The moving table of a linear module. Origin: its middle, the centre plane, the frame's underside; x along the travel.
- Runner blocks: 34 wide, tops at z 33, centred at x -3 and 78, six M4 threads each on 15 x 26.
- Ball nut: 28 across, 42 long, axis at z 50, centre x -79, held by an M30 x 1 retainer 8.5 thick and a 4 x 8 key from below at x -92.3, whose M3 screw is at y -15. The ball screw is 16 thick.
- Frame: slot 27 wide between lips from z 66.5; ridge 46 wide, top 70.4; shoulders at 66.
- Cover strip: 36 wide, passes through at z 77.7.
- Load face at z 85: eight M6 in rows 50 apart, pitch 58.3; four 8 H7 holes, pitch 33.3.
- End caps: M3 at (±27, 75.3).
- Grease from either side to nut and blocks.
- Lube connector: fills the 23 mm between the blocks, top at z 33; M3 screws at x 29, y -12.5 and x 46, y 12.5; takes in the blocks' grease at x 41, y -13.2.
- Switching cam: M3 in both sides at x -34.5 and 23.8, z 75.
- 2.5 kN down, 2 kN along; 9 kN at a stop.
- 1,500 a year.

Table, neck and keel have one section along the travel, so the carriage is extruded in 6063-T6. Block seat, load face and nut bore are then machined.

It is 217 mm long, and its end face is where the retainer ends. The neck is 25.4 mm wide, 0.8 mm clear of the slot on each side. The strip's channel is 41 mm wide, which leaves 1.5 mm to the M6 threads. Above it 6.3 mm remain, enough for centring holes 5 mm deep.

The blocks' screws drop through 7.5 mm ways from the load face to seats at z 58. Below these, 4.5 mm holes pass 1.75 mm beside the screw's 18 mm bore. Each way is closed by a plug, for which a groove is cut. A 2 mm reference edge sets the blocks parallel.

Four nipple seats meet cross bores and a gallery at z 71.8, under the strip. One bore feeds the nut, and another leans 5.5° past the screw toward the blocks.

The part in build123d (millimetres):

```python
"""Carriage."""

import functools
import math
from build123d import *

AXIS_Z = 50
EDGE = 0.3  # broken edges and the mouths of holes
LEAD_IN = 0.5
DRILL_POINT, JIG_DRILL_POINT = 140, 118
PITCH = {2: 0.4, 3: 0.5, 4: 0.7, 5: 0.8, 6: 1}  # ISO 261, coarse
FINE_PITCH = 1
CLEARANCE = {2: 2.4, 3: 3.4, 4: 4.5, 5: 5.5}  # ISO 273, medium
DIE_R = 0.4
RAIL_Z = 9
RUNNER_W = 34
RUNNER_H = 24
RUNNER_X, RUNNER_PITCH = (-3, 78), (15, 26)  # from the middle of the carriage; screws along and across
RUNNER_SCREW = 4
RUNNER_HOLES = [(k * RUNNER_PITCH[0], side * RUNNER_PITCH[1] / 2) for k in (-1, 0, 1) for side in (-1, 1)]
RUNNER_TOP = RAIL_Z + RUNNER_H
BODY_W = 64  # end blocks, hoods, carriage and caps
NUT_D = 28
NUT_L = 42
RETAINER_THREAD = 30
RETAINER_T = 8.5
RETAINER_THREAD_DEPTH, RETAINER_CORE_DEPTH = 10, 12
KEY_AT = -13.3
KEY_W = 4
KEY_L = 8
KEY_H = 5
KEY_SCREW_Y = -15
CARRIAGE_L = 217
TABLE_Z = 85
SKIRT_Z = 67
TABLE_CHAMFER = 0.5
TUNNEL_W, TUNNEL_Z = 47.4, 70.9  # clears the frame's ridge
NECK_W, NECK_Z, KEEL_W, KEEL_CHAMFER, SCREW_WAY_D, REFERENCE_H = 25.4, 65.7, 38, 3, 18, 2
CHANNEL_W, CHANNEL_Z, CHANNEL_H = 41, 75.2, 3.5  # the strip's way
NUT_X = -CARRIAGE_L / 2 + RETAINER_T + NUT_L / 2
LOAD_SCREW, LOAD_PITCH, CENTRING_D, CENTRING_PITCH = 6, (58.3, 50), 8, 33.3
LOAD_DEPTH, CENTRING_DEPTH = 9, 5
PLUG_HOLE_D = 8.2
PLUG_SEAT = 3.2
PLUG_GROOVE_D = 9.2
PLUG_GROOVE_W = 1.5
HEAD_WAY_D, HEAD_SEAT_Z = 7.5, 58  # the runner blocks' screws sit below the frame's lips
PLUGS = [(x + dx, y) for x in RUNNER_X for dx, y in RUNNER_HOLES]
NIPPLE_X = 41
NIPPLE_SEAT_D = 8.5
NIPPLE_HEAD = 3
NIPPLE_Z = 73
SIDE_PORT_X, SIDE_PORT_Z = (-34.5, 23.8), 75  # behind their plugs, blind threads for a switching cam
SMALL_SCREW = 3
SMALL_DEPTH = 9
SHORT_DEPTH = 6.5
GALLERY_Z, GALLERY_PLUG, GALLERY_DEPTH, NUT_FEED_D = 71.8, 4, 6, 3  # grease ways
DROP_D, DROP_Y, DROP_LEAN = 3.5, -13.2, 5.5  # leans past the screw to the runner blocks
CONNECTOR_X = sum(RUNNER_X) / 2
CONNECTOR_SCREWS = [(-8.5, -12.5), (8.5, 12.5)]
COVER_SCREW = (27, 75.3)  # y, z in caps and hoods
SIDES = (-1, 1)
ON_BASE = (Align.CENTER, Align.CENTER, Align.MIN)
HANGING = (Align.CENTER, Align.CENTER, Align.MAX)
STANDING = (Align.CENTER, Align.MIN)


def both_sides(half):
    """A symmetric outline from its right half, listed upward."""
    return [*half, *[(-y, z) for y, z in reversed(half)]]


def facing_x(way, x, y=0, z=AXIS_Z):
    """A place whose z axis points along the travel, with its y axis up."""
    return Location(Plane((x, y, z), x_dir=(0, way, 0), z_dir=(way, 0, 0)))


def facing_y(way, x, y, z):
    return Location(Plane((x, y, z), x_dir=(1, 0, 0), z_dir=(0, way, 0)))


def facing_down(x, y, z):
    return Location((x, y, z), (180, 0, 0))


def pairs(way, x, *spots):
    """Left and right places on an end face."""
    return [facing_x(way, x, side * y, z) for y, z in spots for side in SIDES]


def half_section(*points):
    """A face through (radius, z) points, to be revolved about z."""
    with BuildSketch(Plane.XZ) as section:
        with BuildLine():
            Polyline(*points, close=True)
        make_face()
    return section.sketch


@functools.cache
def stepped_hole(d, depth, drill, drill_depth, angle=DRILL_POINT):
    """A chamfered hole of d over a drilled one with its point; the mouth is at z = 0."""
    point = drill / 2 / math.tan(math.radians(angle / 2))
    steps = [(d / 2, -depth), (drill / 2, -depth)] if d > drill else []
    with BuildPart() as hole:
        revolve(half_section((0, 0), (d / 2 + EDGE, 0), (d / 2, -EDGE), *steps, (drill / 2, -drill_depth), (0, -drill_depth - point)), Axis.Z)
    return hole.part


def tap_drill(d, depth):
    """Diameter and depth of the hole under a thread."""
    return round(d - PITCH[d], 2), depth + 3 * PITCH[d]


def tapped_hole(d, depth, angle=DRILL_POINT):
    return stepped_hole(d, depth, *tap_drill(d, depth), angle)


@functools.cache
def seat(d, depth, lead=LEAD_IN):
    """A flat-bottomed bore with a lead-in; the mouth is at z = 0."""
    with BuildPart() as bore:
        revolve(half_section((0, 0), (d / 2 + lead, 0), (d / 2, -lead), (d / 2, -depth), (0, -depth)), Axis.Z)
    return bore.part


def carriage_section(stock=0):
    """The carriage's extrusion; stock is left on the table and on the runner blocks' seat."""
    with BuildSketch() as section:
        Polygon(*both_sides([(KEEL_W / 2, RUNNER_TOP - stock), (KEEL_W / 2, NECK_Z - KEEL_CHAMFER), (KEEL_W / 2 - KEEL_CHAMFER, NECK_Z),
                             (NECK_W / 2, NECK_Z), (NECK_W / 2, TUNNEL_Z), (TUNNEL_W / 2, TUNNEL_Z), (TUNNEL_W / 2, SKIRT_Z),
                             (BODY_W / 2, SKIRT_Z), (BODY_W / 2, TABLE_Z + stock)]), align=None)
        fillet([corner for corner in section.vertices() if AXIS_Z < corner.Y < CHANNEL_Z], DIE_R)
        chamfer(section.vertices().group_by(Axis.Y)[-1], TABLE_CHAMFER + stock)
        with Locations((KEEL_W / 2, RUNNER_TOP)):
            Rectangle((KEEL_W - RUNNER_W) / 2 + stock, REFERENCE_H, align=Align.MAX)
        with Locations((0, AXIS_Z)):
            Circle(SCREW_WAY_D / 2, mode=Mode.SUBTRACT)
        with Locations((0, GALLERY_Z)):
            Circle((GALLERY_PLUG - PITCH[GALLERY_PLUG]) / 2, mode=Mode.SUBTRACT)
        with Locations((0, CHANNEL_Z)):
            RectangleRounded(CHANNEL_W, CHANNEL_H, DIE_R, align=STANDING, mode=Mode.SUBTRACT)
    return section.sketch


LOAD_HOLES, CENTRING_HOLES = list(GridLocations(*LOAD_PITCH, 4, 2)), list(GridLocations(CENTRING_PITCH, 0, 4, 1))
NIPPLE_SEATS = [facing_y(side, way * NIPPLE_X, side * (BODY_W / 2 - NIPPLE_HEAD), NIPPLE_Z) for side in SIDES for way in SIDES]
SIDE_PORTS = [facing_y(side, x, side * BODY_W / 2, SIDE_PORT_Z) for side in SIDES for x in SIDE_PORT_X]
GALLERY_ENDS = [facing_x(way, way * CARRIAGE_L / 2, 0, GALLERY_Z) for way in SIDES]
KEEL_THREADS = [facing_down(x, y, RUNNER_TOP) for x, y in [(NUT_X + KEY_AT, KEY_SCREW_Y), *[(CONNECTOR_X + x, y) for x, y in CONNECTOR_SCREWS]]]
DROP = Location((NIPPLE_X, DROP_Y, RUNNER_TOP), (180 - DROP_LEAN, 0, 0))
DROP_DEPTH = NIPPLE_Z - RUNNER_TOP

with BuildPart() as carriage:
    extrude(Plane.YZ * carriage_section(), CARRIAGE_L / 2, both=True)
    # load face
    with Locations((0, 0, TABLE_Z)):
        with Locations(*LOAD_HOLES):
            add(tapped_hole(LOAD_SCREW, LOAD_DEPTH), mode=Mode.SUBTRACT)
        with Locations(*CENTRING_HOLES):
            add(seat(CENTRING_D, CENTRING_DEPTH, EDGE), mode=Mode.SUBTRACT)
        with Locations(*PLUGS):
            add(seat(PLUG_HOLE_D, PLUG_SEAT, EDGE), mode=Mode.SUBTRACT)
            with Locations((0, 0, -PLUG_SEAT)):
                Cylinder(PLUG_GROOVE_D / 2, PLUG_GROOVE_W, align=ON_BASE, mode=Mode.SUBTRACT)
            CounterBoreHole(CLEARANCE[RUNNER_SCREW] / 2, HEAD_WAY_D / 2, TABLE_Z - HEAD_SEAT_Z)
    # seat of the ball nut, its retainer and its key
    with Locations(facing_x(-1, -CARRIAGE_L / 2)):
        add(seat(RETAINER_THREAD, RETAINER_THREAD_DEPTH, EDGE), mode=Mode.SUBTRACT)
        Cylinder((RETAINER_THREAD - FINE_PITCH) / 2, RETAINER_CORE_DEPTH, align=HANGING, mode=Mode.SUBTRACT)
        Cylinder(NUT_D / 2, RETAINER_T + NUT_L, align=HANGING, mode=Mode.SUBTRACT)
    with BuildSketch(Plane.XY.offset(RUNNER_TOP)):
        with Locations((NUT_X + KEY_AT, 0)):
            SlotOverall(KEY_L, KEY_W)
    extrude(amount=KEY_H, mode=Mode.SUBTRACT)
    # threads for the caps, the key, the lube connector and the port plugs
    with Locations(*[place for way in SIDES for place in pairs(way, way * CARRIAGE_L / 2, COVER_SCREW)]):
        add(tapped_hole(SMALL_SCREW, SMALL_DEPTH), mode=Mode.SUBTRACT)
    with Locations(*KEEL_THREADS, *SIDE_PORTS):
        add(tapped_hole(SMALL_SCREW, SHORT_DEPTH), mode=Mode.SUBTRACT)
    # grease: two cross bores, the gallery between them, a feed to the nut and a drop to the runner blocks
    with Locations(*NIPPLE_SEATS):
        Cylinder(NIPPLE_SEAT_D / 2, NIPPLE_HEAD, align=ON_BASE, mode=Mode.SUBTRACT)
        add(stepped_hole(SMALL_SCREW, SHORT_DEPTH, SMALL_SCREW - PITCH[SMALL_SCREW], BODY_W / 2 - NIPPLE_HEAD), mode=Mode.SUBTRACT)
    with Locations(*GALLERY_ENDS):
        add(seat(GALLERY_PLUG, GALLERY_DEPTH, EDGE), mode=Mode.SUBTRACT)
    with Locations((NUT_X + KEY_AT, 0, GALLERY_Z)):
        Cylinder(NUT_FEED_D / 2, GALLERY_Z - AXIS_Z, align=HANGING, mode=Mode.SUBTRACT)
    with Locations(DROP * Location((0, 0, DROP_D))):
        add(stepped_hole(DROP_D, 0, DROP_D, DROP_DEPTH + DROP_D, JIG_DRILL_POINT), mode=Mode.SUBTRACT)

result = carriage.part
```
